Underside of a V-shaped sensor wing on a patrol robot's mast; ten a year, in sun and rain. Datum: mast axis, X forward, Z from the ground (mm). Arms run 125.5° to either side of X; u along, v across.

- Upper shell: seam at z=1254. Outline half-width 150−u/8, end u=605 rounded 55, nose x=138 rounded 90, rear notch x=−169 rounded 60. Its 3 thick skirt, drafted 12°, hangs 8 below the seam.
- Mast flange: 160 across, passes through.
- Collar below: meets a flat at z=1185; M4 on radius 96 at −25°, 115°, 155°, 295°.
- Frame: hub plate rests at z=1188, radius 106; scanner plates' undersides at z=1212.6, M4 at u=398, v=±62.
- Scanners hang under those plates, 84 across: M4 at u=398±22, plug through 20.
- Four antenna studs, 6.35, square to the notch's wall at z=1202, at ±8° and ±24° round its arc.
- The frame carries all weight except that of these four light antennas. Rain that gets in must get out.

A large, thin, curved shell made ten times a year suits vacuum forming over a simple tool. ASA stands the sun. The 12° walls release easily and fall away from the upper shell's skirt below the seam.

The outline is set in by 3.6 mm, so the 3 mm skirt hangs outside with a little play and sheds rain past the seam.

With a 3 mm wall, the outside lies at z=1185 round the mast and at 1209.6 under the scanners, flat against the frame at both places. A long sweep joins the two levels, so the sheet is not drawn sharply. Beyond the scanners the arm steps up to 1234.

A 168 mm hole lets the mast's flange through with 4 mm all round. Screws through 4.5 mm holes clamp the shell between frame and scanners, and it bears only the four light antennas itself.

A shallow dish, 7 mm deep, makes a low point under each tip. It has a 4 mm drain hole, and a third drain lies near the notch.

The part in build123d (millimetres):

```python
"""Wing bottom."""

import math
from build123d import *

WALL = 3
SEAM = 0.5
UNIT_PITCH, UNIT_CABLE_D = 44, 20  # two M4 screws and a hole for the plug above each scanner
FLANGE_D = 160
WING_Z = 1254
WING_TIP_Z = 1234
WING_BOTTOM = 1185
WING_STEP = 3.6
CARRIER_Z = 1246
WING_SHEET = 3.42
SWEEP, WING_NOSE_X, WING_NOSE_R, WING_TIP, WING_TIP_R, NOTCH_R = 125.5, 138, 90, 605, 55, 60
WING_HALF, WING_TAPER, WING_DRAFT, WING_EDGE_R = 150, 0.125, 12, 7  # an arm's half width at the mast, and its loss a millimetre
PILLARS = {"Camera": 60, "Lamp": 50, "Antenna": 25, "Arm": 30}  # M4 hexagon spacers between the carrier and the shells
BELLY_Z = CARRIER_Z - PILLARS["Arm"] - WING_SHEET - WALL
BELLY = [(135, WING_BOTTOM, 150), (260, BELLY_Z - 5, 400), (335, BELLY_Z, 400), (470, BELLY_Z, 12), (484, WING_TIP_Z, 8)]  # an arm's underside
LIDAR_U = 398
ARM_SCREW_V = 62
BLISTER_U, BLISTER_R, BLISTER_H = 540, 27, 7  # under each tip
WEEP_D = 4
NOTCH_WEEP_X = -150
STICK_Z = 1202
STICKS = [(-24, -42), (-8, -18), (8, 18), (24, 42)]
SMA_HOLE = 6.5
COLLAR_SCREWS = (-25, 115)
COLLAR_SCREW_R = 96
CLEAR = {3: 3.4, 4: 4.5, 5: 5.5, 6: 6.6, 8: 9, 10: 11, 12: 13}
DOWN = (Align.CENTER, Align.CENTER, Align.MAX)
TOP = Plane.XY
SIDE = Plane.XZ
CUT, COMMON = Mode.SUBTRACT, Mode.INTERSECT
Z = Vector(0, 0, 1)
FAR = 1500


def tan(degrees):
    return math.tan(math.radians(degrees))


def polar(radius, degrees):
    return radius * math.cos(math.radians(degrees)), radius * math.sin(math.radians(degrees))


def at(point, normal=Z):
    """A place on a face, with its Z along the outward normal."""
    return Plane(origin=point, z_dir=normal).location


def outline(points, plane=TOP):
    """A closed sketch through (u, v) corners; a third number rounds that corner."""
    with BuildSketch(plane) as sketch:
        Polygon(*[p[:2] for p in points], align=None)
        for u, v, radius in (p for p in points if len(p) > 2):
            fillet(sketch.vertices().sort_by_distance((u, v, 0))[0], radius)
    return sketch.sketch


def prism(points, plane, start=-FAR, end=FAR):
    """An outline drawn on TOP or SIDE and run from start to end along Z or Y."""
    way = -plane.z_dir if plane is SIDE else plane.z_dir
    with BuildPart() as part:
        extrude(outline(points, Plane(way * start, plane.x_dir, plane.z_dir)), end - start, dir=way)
    return part.part


def turned(profile, arc=360):
    """A (radius, z) profile turned about Z."""
    with BuildPart() as part:
        revolve(outline(profile, SIDE).faces(), Axis.Z, arc)
    return part.part


def shifted(line, distance, closed=False):
    """The corners of a line that runs parallel, to its left."""
    points, out = [Vector(*p[:2]) for p in line], []
    for k, p in enumerate(points):
        before = p - points[k - 1] if k or closed else points[1] - p
        after = points[(k + 1) % len(points)] - p if k < len(points) - 1 or closed else before
        a, b = Z.cross(before.normalized()), Z.cross(after.normalized())
        q = p + (a + b) * (distance / (1 + a.dot(b)))
        out.append((q.X, q.Y, before.cross(after).Z))
    return out


def shrunk(points, distance):
    """An anticlockwise outline moved inward, its corner radii following."""
    return [(u, v, p[2] - distance * math.copysign(1, turn)) if len(p) > 2 else (u, v) for (u, v, turn), p in zip(shifted(points, distance, True), points)]


def holes(diameter, depth, places):
    with Locations(*places):
        Cylinder(diameter / 2, depth, align=DOWN, mode=CUT)


def unit_seat(seat, pitch=UNIT_PITCH, wall=WALL, cable=UNIT_CABLE_D):
    """Two screw holes and a cable hole in the wall above a scanner."""
    holes(CLEAR[4], wall + 1, [seat * Pos(x * pitch / 2, 0) for x in (-1, 1)])
    holes(cable, wall + 1, [seat])


def round_floor(part, rim, radius):
    """Rounds the edges between the walls of a dish, which rise from its rim at height rim, and its floor."""
    on_rim = lambda face: any(abs(v.Z - rim) < 1e-3 for v in face.vertices())
    walls = {edge for face in part.faces() if on_rim(face) for edge in face.edges()}
    fillet([edge for face in part.faces() if not on_rim(face) for edge in face.edges() if edge in walls], radius)


COVER_BORE = FLANGE_D + 8
ARMS = [Rot(0, 0, SWEEP), Rot(0, 0, -SWEEP)]


def half_width(u):
    return WING_HALF - WING_TAPER * u


def on_arm(u, v, arm=ARMS[0]):
    p = (arm * Pos(u, v)).position
    return p.X, p.Y


def wing_plan():
    """Anticlockwise from the nose: blunt nose, left arm, notch, right arm."""
    a, b = on_arm(0, -half_width(0)), on_arm(WING_TIP, -half_width(WING_TIP))
    c, d = on_arm(WING_TIP, half_width(WING_TIP)), on_arm(0, half_width(0))
    nose_y = a[1] + (WING_NOSE_X - a[0]) * (b[1] - a[1]) / (b[0] - a[0])
    notch_x = d[0] - d[1] * (c[0] - d[0]) / (c[1] - d[1])
    left = [(WING_NOSE_X, nose_y, WING_NOSE_R), (*b, WING_TIP_R), (*c, WING_TIP_R)]
    return left + [(notch_x, 0, NOTCH_R)] + [(x, -y, r) for x, y, r in reversed(left)]


def wing_walls(way, depth, inset, skirt):
    """The wing's outline drawn up or down from the seam, with draft."""
    lean = inset / math.cos(math.radians(WING_DRAFT)) - skirt * tan(WING_DRAFT)
    face = outline(shrunk(wing_plan(), lean), TOP.offset(WING_Z - way * skirt)).face()
    extrude(face if way > 0 else -face, depth + skirt, dir=Z * way, taper=WING_DRAFT)


LIDAR_SEATS = [arm * Pos(LIDAR_U, 0, BELLY_Z) * Rot(180, 0, 0) for arm in ARMS]
COLLAR_HOLES = [polar(COLLAR_SCREW_R, half + a) for half in (0, 180) for a in COLLAR_SCREWS]
ARM_HOLES = [on_arm(LIDAR_U, v, arm) for arm in ARMS for v in (-ARM_SCREW_V, ARM_SCREW_V)]
WING_WEEPS = [at((*on_arm(BLISTER_U, 0, arm), WING_TIP_Z - BLISTER_H), -Z) for arm in ARMS] + [at((NOTCH_WEEP_X, 0, WING_BOTTOM), -Z)]


def stick_seat(bearing, twist):
    """On the drafted wall of the notch between the arms."""
    tip, corner = (Vector(*p[:2]) for p in wing_plan()[2:4])
    centre, radius = corner.X - NOTCH_R / (tip - corner).normalized().Y, NOTCH_R + (WING_Z - STICK_Z) * tan(WING_DRAFT) + WING_STEP / math.cos(math.radians(WING_DRAFT))
    return Pos(centre, 0, STICK_Z) * Rot(0, 0, bearing) * Pos(radius, 0) * Rot(0, -90 - WING_DRAFT, 0) * Rot(0, 0, twist)


STICK_SEATS = [stick_seat(*stick) for stick in STICKS]


def blister(inset):
    """A shallow dish under a wing's tip."""
    top, foot = WING_TIP_Z + 10, WING_TIP_Z - BLISTER_H
    profile = [(-BLISTER_R, foot), (BLISTER_R - BLISTER_H, foot, WALL + 4), (BLISTER_R + 10, top), (-BLISTER_R, top + 10)]
    return turned([(max(p[0], 0), *p[1:]) for p in shrunk(profile, inset)])


def wing_bottom_body(inset, skirt=0):
    """Deep round the mast; each arm thins in a sweep to its lidar, and steps up behind it."""
    profile = [(-FAR, WING_BOTTOM), *BELLY, (FAR, WING_TIP_Z), (FAR, FAR), (-FAR, FAR)]
    with BuildPart() as part:
        wing_walls(-1, WING_Z - WING_BOTTOM + 1, inset + WING_STEP, skirt)
        for turn in (SWEEP, -SWEEP):
            add(prism(shrunk(profile, inset), SIDE).rotate(Axis.Z, turn), mode=COMMON)
        round_floor(part, WING_Z + skirt, WING_EDGE_R - inset)
        with Locations(*[arm * Pos(BLISTER_U, 0) for arm in ARMS]):
            add(blister(inset))
    return part.part


with BuildPart() as part:
    add(wing_bottom_body(0))
    add(wing_bottom_body(WALL, 1), mode=CUT)
    split(bisect_by=TOP.offset(WING_Z - SEAM), keep=Keep.BOTTOM)
    holes(COVER_BORE, WALL, [(0, 0, WING_BOTTOM + WALL)])
    holes(CLEAR[4], WALL, [(*p, WING_BOTTOM + WALL) for p in COLLAR_HOLES] + [(*p, BELLY_Z + WALL) for p in ARM_HOLES])
    for seat in LIDAR_SEATS:
        unit_seat(seat)
    holes(SMA_HOLE, WALL + 2, [seat * Pos(0, 0, 1) for seat in STICK_SEATS])
    holes(WEEP_D, WALL, WING_WEEPS)

result = part.part
```
